Two gear rooms in a robot's forearm are joined by a shaft that carries up to 3 N m at 3,500 rpm through the dry space between them. It runs in two 6901 bearings (12 x 24 x 6) whose outer faces are 163 mm apart, each with a lip seal for a 15 mm shaft touching about 8 mm inward of that face. Outside each bearing sits a gear 16 mm long with an 11 mm bore and a 4 x 12 mm key, its nose against the inner ring. A motor's flat side lies 10 mm from the shaft's axis. Volume is 500 a year.

Both ends do the same job, so both are turned alike on 16 mm bright bar of heat-treated 42CrMo4, 194 mm long. The bar clears the motor by 2 mm.

From the middle outward, diameters fall from 16 to 15 for the seal, 12 for the bearing and 11 for the gear, so everything slides on from its own end. The step beside the bearing is a shoulder: an M4 end screw clamps gear and inner ring against it. The gear seat is 15.5 mm long, so that the screw's washer presses on the gear and not on the shaft. A short cone leads each lip onto its ground track.

The weak place is under the key, where 1 mm is left between key seat and screw thread. Even a 6 mm tube with a 4 mm hole, which fits inside that section, would see only 90 MPa at 3 N m.

The part in build123d (millimetres):

```python
"""Drive shaft."""

import math
from collections import namedtuple
from build123d import *

SLIP = 0.02  # a pilot or shaft is this much under its bore
FREE = 0.01  # play of one that slides; no bearing has both rings pressed
NIP = 0.2  # a clamped bearing ring stands this proud of its seat
GLAND = 1.6
GROOVE = 2.7
RAMP = (1.2, 2.5)  # rise and length of the cone on which a seal's lip climbs its track
DRILL_POINT, REAMER_ROOM = 140, 0.6
PITCH = {3: 0.5, 4: 0.7, 5: 0.8, 6: 1, 8: 1.25, 10: 1.5, 12: 1.75}
CLEARANCE = {3: 3.4, 4: 4.5, 5: 5.5, 6: 6.6, 8: 9, 10: 11, 16: 18}
SUNK_HEAD = 2.24  # a countersunk head, in diameters
ORIGIN = (0, 0)


def top(z, *points):
    return [Plane((x, y, z), (1, 0, 0), (0, 0, 1)) for x, y in points or [ORIGIN]]


def bottom(z, *points):
    return [Plane((x, y, z), (1, 0, 0), (0, 0, -1)) for x, y in points or [ORIGIN]]


def front(x, *points):
    return [Plane((x, y, z), (0, 1, 0), (1, 0, 0)) for y, z in points or [ORIGIN]]


def polar(radius, angle, centre=ORIGIN):
    return centre[0] + radius * math.cos(math.radians(angle)), centre[1] + radius * math.sin(math.radians(angle))


def grid(us, vs):
    return [(u, v) for u in us for v in vs]


def outline(corners):
    """A polygon; a corner (u, v, r) is rounded."""
    points, ends, edges = [Vector(*c[:2]) for c in corners], [], []
    for k, corner in enumerate(corners):
        p, radius = points[k], corner[2] if len(corner) > 2 else 0
        a, b = (points[k - 1] - p).normalized(), (points[(k + 1) % len(points)] - p).normalized()
        half = math.radians(a.get_angle(b)) / 2
        back = radius / math.tan(half)
        ends.append((p + a * back, p + (a + b).normalized() * (radius / math.sin(half) - radius) if radius else None, p + b * back))
    for (start, middle, end), (following, _, _) in zip(ends, ends[1:] + ends[:1]):
        if middle is not None:
            edges.append(Edge.make_three_point_arc(start, middle, end))
        if (following - end).length > 1e-6:
            edges.append(Edge.make_line(end, following))
    face = Face(Wire(edges))
    return face if face.normal_at().Z > 0 else -face


def rect(u0, u1, v0, v1, radius=0):
    return outline([(u0, v0, radius), (u1, v0, radius), (u1, v1, radius), (u0, v1, radius)])


def square(size, radius=0, centre=ORIGIN):
    return rect(centre[0] - size / 2, centre[0] + size / 2, centre[1] - size / 2, centre[1] + size / 2, radius)


def belt(*circles):
    """The outline round circles (u, v, r), which are listed anticlockwise."""
    ways = [math.degrees(math.atan2(b[1] - a[1], b[0] - a[0]) - math.acos((a[2] - b[2]) / math.dist(a[:2], b[:2]))) for a, b in zip(circles, circles[1:] + circles[:1])]
    edges = []
    for k, (u, v, r) in enumerate(circles):
        sweep, after = (ways[k] - ways[k - 1]) % 360, circles[(k + 1) % len(circles)]
        edges.append(Edge.make_three_point_arc(*(polar(r, ways[k - 1] + sweep * f, (u, v)) for f in (0, 0.5, 1))))
        edges.append(Edge.make_line(polar(r, ways[k], (u, v)), polar(after[2], ways[k], after[:2])))
    return Face(Wire(edges))


def oblong(ends, width):
    return belt(*((*end, width / 2) for end in ends))


def chamfered(profile):
    """The (r, z) points of a turned profile that is given as (diameter, z) or (diameter, z, chamfer)."""
    points, out = [Vector(p[0] / 2, p[1]) for p in profile], []
    for k, p in enumerate(points):
        size = profile[k][2] if len(profile[k]) > 2 else 0
        sides = (points[k - 1], points[(k + 1) % len(points)]) if size else ()
        out += [p + (q - p).normalized() * size for q in sides] or [p]
    return [(round(p.X, 4), round(p.Y, 4)) for p in out]


def revolve_about(places, corners, mode=Mode.ADD):
    """corners are (radius, height) or (radius, height, rounding) about the z of the place."""
    place = places[0]
    return revolve(Plane(place.origin, place.x_dir, -place.y_dir) * outline(corners), Axis(place.origin, place.z_dir), mode=mode)


def turn(profile, mode=Mode.ADD):
    return revolve_about(top(0), chamfered(profile), mode)


def ramp(track, end, way, rise=RAMP[0], length=RAMP[1]):
    """The lead-in of a seal's track, which runs that way from its end."""
    return [(track - 2 * rise, end), (track, end + way * length)]


def ring(bore, outside, z0, z1, chamfer=0.3):
    return [(bore, z0, chamfer), (outside, z0, chamfer), (outside, z1, chamfer), (bore, z1, chamfer)]


Cut = namedtuple("Cut", "kind name at d depth cored lead_in pitch through sketch", defaults=(0, 0, 0, False, None))


def tapped(name, at, size, depth, through=False):
    diameter, pitch = size if isinstance(size, tuple) else (size, PITCH[size])
    return Cut("tap", name, at, diameter, depth, pitch=pitch, through=through)


def tap_drill(cut):
    steps = 20 if cut.d - cut.pitch <= 13 else 4
    return round((cut.d - cut.pitch) * steps) / steps


def cutter_shape(cut):
    """What one feature takes away, about z = 0."""
    if cut.kind == "profile":
        return Solid.extrude((square(200) - cut.sketch).face(), (0, 0, -cut.depth))
    if cut.sketch:
        return Solid.extrude(cut.sketch, (0, 0, -cut.depth))
    r, depth = cut.d / 2, cut.depth
    point = lambda radius, z: [(radius, -z), (0, -z - radius / math.tan(math.radians(DRILL_POINT / 2)))]
    if cut.kind == "drill":
        wall = [(r, 0), *point(r, depth)]
    elif cut.kind == "ream":
        wall = [(r, 0), (r, -depth), (r - 0.1, -depth), *point(r - 0.1, depth + REAMER_ROOM)]
    elif cut.kind == "countersink":
        head, shank = SUNK_HEAD * r + 0.05, CLEARANCE[cut.d] / 2
        wall = [(head, 0), (shank, shank - head), *point(shank, depth)]
    elif cut.kind == "tap" and not cut.through:
        wall = [(r, 0), (r, -depth), (tap_drill(cut) / 2, -depth), *point(tap_drill(cut) / 2, depth + 2 * cut.pitch)]
    else:
        wall = [(r + cut.lead_in, 0), *([(r, -cut.lead_in)] if cut.lead_in else []), (r, -depth), (0, -depth)]
    return Solid.revolve(Plane.XZ * outline([(0, 0), *wall]), 360, Axis.Z)


def machine(cuts):
    if cuts:
        add([place * shape for cut in cuts for shape in [cutter_shape(cut)] for place in cut.at], mode=Mode.SUBTRACT)


Motor = namedtuple("Motor", "frame circle screw pilot pilot_height flange length overall shaft shoulder shaft_length")
MOTOR_60 = Motor(60, 70, 4, 50, 3, 7, 93, 113, 11, 10, 25.5)
SPUR_WIDTH = 12
SPUR_NOSE = 4
SPUR_LENGTH = SPUR_WIDTH + SPUR_NOSE
SHAFT_SEAL = (15, 21, 3)
KEYS = {11: (4, 12, 1.8), 19: (6, 32, 2.8), 22: (6, 32, 2.8), 68: (4, 12, 1.8)}  # DIN 6885, by shaft: width, length, depth in the hub


def key_floor(shaft):
    width, _, hub = KEYS[shaft]
    return shaft / 2 + hub - 0.3 - width


def key_outline(shaft):
    width, length, _ = KEYS[shaft]
    return oblong(grid((0,), ((width - length) / 2, (length - width) / 2)), width)


def key_seat(shaft, middle, oversize=0):
    """In the +x side of a shaft along z."""
    return Cut("slot", "key seat", front((shaft + oversize) / 2, (0, middle)), KEYS[shaft][0], (shaft + oversize) / 2 - key_floor(shaft), sketch=key_outline(shaft))


def end_thread(shaft, z, way):
    """The tapped hole in the end of a shaft; way is the side to which that end looks."""
    size = 4 if shaft < 15 else 6
    return [tapped("end screw", (top if way > 0 else bottom)(z), size, 2.5 * size)]


WRIST_JOINT = 742
MOTOR_5_FACE = 552
TRANSFER_FLOOR = MOTOR_5_FACE + MOTOR_60.shoulder + SPUR_LENGTH + 1
BEARING_6901 = (12, 24, 6)


def groove(bore, middle):
    """For an O-ring that seals in that bore: root diameter, and both flanks."""
    return bore - 2 * GLAND, middle - GROOVE / 2, middle + GROOVE / 2


GEAR_SEAT = SPUR_LENGTH - 0.5
SHAFT_SPAN, SHAFT_BAR, SHAFT_TRACK = WRIST_JOINT - TRANSFER_FLOOR, 16, 14
SHAFT_END = [(0, -GEAR_SEAT), (MOTOR_60.shaft - SLIP, -GEAR_SEAT, 0.5), (MOTOR_60.shaft - SLIP, NIP), (BEARING_6901[0] - FREE, NIP, 0.3), (BEARING_6901[0] - FREE, BEARING_6901[2]),
             *ramp(SHAFT_SEAL[0], BEARING_6901[2], 1, 0.4, 1.5), (SHAFT_SEAL[0], SHAFT_TRACK), (SHAFT_BAR, SHAFT_TRACK + 1)]
DRIVE_SHAFT = [*SHAFT_END, *((d, SHAFT_SPAN - z, *chamfer) for d, z, *chamfer in SHAFT_END[::-1])]


def drive_shaft_cuts():
    return [*end_thread(MOTOR_60.shaft, -GEAR_SEAT, -1), *end_thread(MOTOR_60.shaft, SHAFT_SPAN + GEAR_SEAT, 1), *(key_seat(MOTOR_60.shaft, z) for z in (-GEAR_SEAT / 2, SHAFT_SPAN + GEAR_SEAT / 2))]


profile = DRIVE_SHAFT
cuts = drive_shaft_cuts()
o_ring = None

with BuildPart() as part:
    turn(profile)
    if o_ring:
        root, low, high = groove(*o_ring)
        turn(ring(root, o_ring[0], low, high, 0), Mode.SUBTRACT)
    machine(cuts)

result = part.part
```
